A lamp hood hangs from the front of a column. This is its left wall, which also carries the cooling fan.

Datum: the column's front face and the hood's lower edge; sizes are forward and up.

1. Outline, shared with a shell welded along the front and top edges: (0, 0), (400, 0), (400, 338), (323, 423), (0, 423).
2. Three M6 screws come through the column from behind, 17 mm inward from this wall's outer face, at heights 33, 223 and 373.
3. A deck is welded across inside at height 183.
4. The fan is 120 mm square with a 115 mm duct, centred at (240, 271). It has four M4 screws 105 mm apart and draws air in from outside. It sits against the wall's inner face, with its rotor 0.5 mm behind that face. The same screws hold a dust filter outside, whose cap snaps off by hand for washing. Fingers must not reach the fan.
5. The hood weighs up to 20 kg, centred 200 mm forward; two walls share it.
6. Hands work below the lower edge. 150 a year.

A single sheet of 1.5 mm DC01, laser cut, bent, then welded to shell and deck and powder coated.

The rear edge turns inward by 30 mm to form the flange that meets the column. The screws come from behind and the hood is closed above its deck, so M6 nuts are pressed into the flange. This wall's 98 N at 200 mm gives 20 N·m. Over the 340 mm between top and bottom screws that is 58 N of pull, which is little for an M6 nut in sheet.

The lower edge turns inward by 15 mm. It stiffens the open side of the hood and puts a bend, not a cut edge, over the operator's hands.

The fan's grille is cut straight into the wall: fifteen slots 4 mm wide with 3 mm bars, their lengths following the duct's circle. They open 55 cm². With the filter's cap off they alone keep fingers out, and the rotor is only 2 mm behind the wall's outer face. For a 4 mm slot ISO 13857 asks for just those 2 mm to the moving part, so the fan needs no separate guard. Thirteen slots of 5 mm would open 59 cm², but for them it asks for 10 mm.

The model, in FreeCAD:

```python
"""Left hood side.

The origin is the whole machine's, not the brief's datum: the column's front face is at y = 350 and the hood's lower edge
at z = 1277. Forward is -y, up is z, and the wall's outer face is at x = -250.
"""

import math
import FreeCAD as App
import Part
from FreeCAD import Vector

X, Y, Z = Vector(1, 0, 0), Vector(0, 1, 0), Vector(0, 0, 1)
SIDES = (-1, 1)
T = 1.5
T2 = 2
CLEAR = {3: 3.4, 4: 4.5, 5: 5.5, 6: 6.6, 8: 9}
CLINCH_HOLE = {3: 4.2, 4: 5.4, 5: 6.4, 6: 8.7}
REAR_FLANGE = 30
COLUMN_Y = 350
HEIGHT = 1700
HOOD_HALF, HOOD_Y, HOOD_Z, HOOD_BEVEL = 250, -50, 1277, (77, 85)
HOOD_SCREW_X, HOOD_SCREW_Z = 233, (1310, 1500, 1650)
BEAM_Y = 110
DECK_Z = 1460
LAMP_FAN_H = 88  # height of the fan's centre over the deck
FAN_P = 105  # pitch of the four screw holes
FAN_BORE = 115.6  # air duct's inner diameter


def flange(sheet, a, b, inward, up, leg, t=T):
    """Folds a square flange from the sheet's edge a-b (the outside corner), with a relief at each end."""
    def at(u, v):
        return a + inward * u + up * v

    way = (b - a).normalize()
    corners = [at(0, 0), at(2.5 * t, 0), at(2.5 * t, t), at(0, t), at(0, 0)]
    relief = Part.Face(Part.makePolygon(corners))
    relief.translate(way * (-3 * t))
    relief = relief.extrude(way * ((b - a).Length + 6 * t))

    outer = 2 * t * (1 - math.sqrt(0.5))
    inner = t * (2 - math.sqrt(0.5))
    section = Part.Wire([
        Part.makeLine(at(0, leg), at(0, 2 * t)),
        Part.Arc(at(0, 2 * t), at(outer, outer), at(2 * t, 0)).toShape(),
        Part.makeLine(at(2 * t, 0), at(3 * t, 0)),
        Part.makeLine(at(3 * t, 0), at(3 * t, t)),
        Part.makeLine(at(3 * t, t), at(2 * t, t)),
        Part.Arc(at(2 * t, t), at(inner, inner), at(t, 2 * t)).toShape(),
        Part.makeLine(at(t, 2 * t), at(t, leg)),
        Part.makeLine(at(t, leg), at(0, leg)),
    ])
    return sheet.cut(relief).fuse(Part.Face(section).extrude(b - a)).removeSplitter()


def slot(middle, length, width):
    """A round-ended slot along y, through the sheet from its inner face."""
    r = width / 2
    s = length / 2 - r
    outline = Part.Wire([
        Part.makeLine(middle + Vector(0, -s, -r), middle + Vector(0, s, -r)),
        Part.Arc(middle + Vector(0, s, -r), middle + Vector(0, s + r, 0), middle + Vector(0, s, r)).toShape(),
        Part.makeLine(middle + Vector(0, s, r), middle + Vector(0, -s, r)),
        Part.Arc(middle + Vector(0, -s, r), middle + Vector(0, -s - r, 0), middle + Vector(0, -s, -r)).toShape(),
    ])
    return Part.Face(outline).extrude(X * -T)


FAN = Vector(T - HOOD_HALF, BEAM_Y, DECK_Z + LAMP_FAN_H)
HOOD_LINE = [(COLUMN_Y, HEIGHT), (HOOD_Y + HOOD_BEVEL[0], HEIGHT), (HOOD_Y, HEIGHT - HOOD_BEVEL[1]), (HOOD_Y, HOOD_Z)]

outline = [Vector(-HOOD_HALF, y, z) for y, z in HOOD_LINE + [(COLUMN_Y, HOOD_Z), HOOD_LINE[0]]]
side = Part.Face(Part.makePolygon(outline)).extrude(X * T)
side = flange(side, Vector(-HOOD_HALF, COLUMN_Y, HOOD_Z + 4), Vector(-HOOD_HALF, COLUMN_Y, HEIGHT - T2), -Y, X, REAR_FLANGE)
side = flange(side, Vector(-HOOD_HALF, HOOD_Y + 16, HOOD_Z), Vector(-HOOD_HALF, COLUMN_Y - 4, HOOD_Z), Z, X, 15)

cuts = [Part.makeCylinder(CLINCH_HOLE[6] / 2, T2, Vector(-HOOD_SCREW_X, COLUMN_Y, z), -Y) for z in HOOD_SCREW_Z]
for z in range(-49, 50, 7):  # no slot wider than 4 mm: the rotor is only 2 mm behind the wall's outer face
    cuts.append(slot(FAN + Z * z, 2 * round(math.sqrt((FAN_BORE / 2 - 2) ** 2 - z * z)), 4))
for j in SIDES:
    for k in SIDES:
        cuts.append(Part.makeCylinder(CLEAR[4] / 2, T2, FAN + Vector(0, j * FAN_P / 2, k * FAN_P / 2), -X))

result = side.cut(cuts).removeSplitter()
Part.show(result)
```
